A foam pad, 298 × 186 × 25 mm, its corners cut off by 8 × 6 mm, holds a shaker's tube caps still; this part carries it from above and spans two posts.

Datum: midway between the posts, which are 25 mm across and stand at x ±168 mm. On each slides a sleeve, 45 mm across, that sits on top of this part. It is tapped M4 at four points on 18.5 mm radius, at 45° to the axes. Its PTFE liner, bore 25.2 and outside 28.5 mm, must not drop out below, and only it may touch the post.

A full rack pushes up with 100 N in the middle, and the pad should stay level. The user lifts everything by the front edge with one hand; while both posts guide, that may take 35 N, of which friction uses 36%. Pad, sleeves and knobs weigh 3.5 N. Wiped with 70% ethanol; 600 a year.

The plate has to be stiff over 336 mm and still light enough for one hand. In 8 mm aluminium, 190 mm wide, 100 N in the middle bends it 0.14 mm; at 5 mm it would bend 0.58 mm. It weighs 1.48 kg, 14.5 N. With the 3.5 N of attached parts the lift takes 18 / (1 − 0.36) = 28 N while both posts guide. Steel of the same stiffness would be 5.5 mm thick and weigh 29 N by itself, which friction would raise above 35 N.

The plate is 386 mm long, so 12 mm of metal remain outside each post hole. These holes are 26 mm: the post has 0.5 mm of room all round, more than in the liner, and the edge still covers the liner's end. The sleeve screws are countersunk from below and lie just outside the pad. The corners are cut off by 50 × 37 mm. With only the upright corners rounded, the front edge, by which the hand lifts 28 N, would be sharp above and below and could cut fingers, so the outline has a 0.5 mm chamfer on both faces.

It is milled from 6061 plate and anodised black.

CAD program (FreeCAD, mm):

```python
"""Top plate."""

import math

import FreeCAD as App
import Part
from FreeCAD import Vector

CLEAR = {3: 3.4, 4: 4.5, 5: 5.5, 6: 6.6, 10: 11}  # clearance holes by thread
SINK = {4: 9, 5: 11.2, 6: 13.4}  # countersinks for ISO 10642


def ring(r, count, start=0):
    angles = [math.radians(start + 360 * k / count) for k in range(count)]
    return [(r * math.cos(a), r * math.sin(a)) for a in angles]


def around(centres, spots):
    return [(cx + x, cy + y) for cx, cy in centres for x, y in spots]


def sides(x, y=0):
    return [(-x, y), (x, y)]


POSTS = sides(168)
PLATE_L = 386
PLATE_W = 190
PLATE_T = 8
PLATE_CUT = (50, 37)
PLATE_HOLE = 26
EDGE = 0.5  # chamfer round the outline, for the hand that lifts
SLEEVE_SCREWS = ring(18.5, 4, 45)


def drilled(shape, spots, diameter):
    return shape.cut([Part.makeCylinder(diameter / 2, PLATE_T, Vector(x, y, 0)) for x, y in spots])


def sunk(shape, spots, thread):
    """Screw holes with 90 degree countersinks in the underside."""
    r = SINK[thread] / 2
    shape = drilled(shape, spots, CLEAR[thread])
    return shape.cut([Part.makeCone(r, 0, r, Vector(x, y, 0)) for x, y in spots])


def cut_corners(length, width, cut):
    x, y = length / 2, width / 2
    half = [(x, y - cut[1]), (x - cut[0], y), (cut[0] - x, y), (-x, y - cut[1])]
    points = half + [(u, -v) for u, v in half[::-1]]
    return Part.Face(Part.makePolygon([Vector(u, v, 0) for u, v in points + points[:1]]))


plate = cut_corners(PLATE_L, PLATE_W, PLATE_CUT).extrude(Vector(0, 0, PLATE_T))
upright = [e for e in plate.Edges if e.BoundBox.ZLength > PLATE_T / 2]
plate = plate.makeFillet(2, upright)
outline = [e for e in plate.Edges if e.BoundBox.ZLength < PLATE_T / 2]
plate = plate.makeChamfer(EDGE, outline)
plate = drilled(plate, POSTS, PLATE_HOLE)
plate = sunk(plate, around(POSTS, SLEEVE_SCREWS), 4)

result = plate
Part.show(result)
```
